A toy insect has two wheel-like eyes that a child can spin, each on a fixed pin of 3.8 mm diameter. This piece keeps the eye away from the block behind it. Measured from the block's face, the back of the eye's hub is 4.7 mm out, and is flat for 7.5 mm across. The piece threads onto the pin by hand, either way round, and must leave the eye free to turn. It carries only the push of a finger. It is used indoors and dry, and 200,000 are needed a year.

A plain sleeve does the job. At 4.5 mm long it leaves 0.2 mm end play in the 4.7 mm gap, so the eye is never clamped. The bore is 4.0 mm at its middle, 0.2 mm over the pin.

It is moulded in acetal, which slides dry against the eye. The mould parts round the waist, and a tapered pin from each half forms the bore, so both bore and outside have 0.6 degrees of draft from the middle and the piece is the same from either end. The outside is 6 mm, well within the eye's hub, and steps down to a 5.7 mm collar, 0.8 mm long, at each end. The gate is on the waist, away from the end faces that rub.

The part in CadQuery (millimetres):

```python
"""Eye spacer. Steps down to a collar at each end."""

import math
import cadquery as cq

ROD = 3.8
PLAY = 0.2
LEAST_DRAFT = 0.6
SPACER_D = 6
EYE_SPACER = 4.5
EYE_COLLAR = (0.8, 5.7)

slope = math.tan(math.radians(LEAST_DRAFT))
end = EYE_SPACER / 2
step = end - EYE_COLLAR[0]
bore = (ROD + PLAY) / 2

# Upper half of the section, drafted away from the middle plane
upper = [
    (SPACER_D / 2, 0),
    (SPACER_D / 2 - step * slope, step),
    (EYE_COLLAR[1] / 2 - step * slope, step),
    (EYE_COLLAR[1] / 2 - end * slope, end),
    (bore + end * slope, end),
    (bore, 0),
]
lower = [(r, -z) for r, z in reversed(upper[1:-1])]

result = (
    cq.Workplane("XZ")
    .polyline(upper + lower)
    .close()
    .revolve(360, (0, 0, 0), (0, 1, 0))
)
```
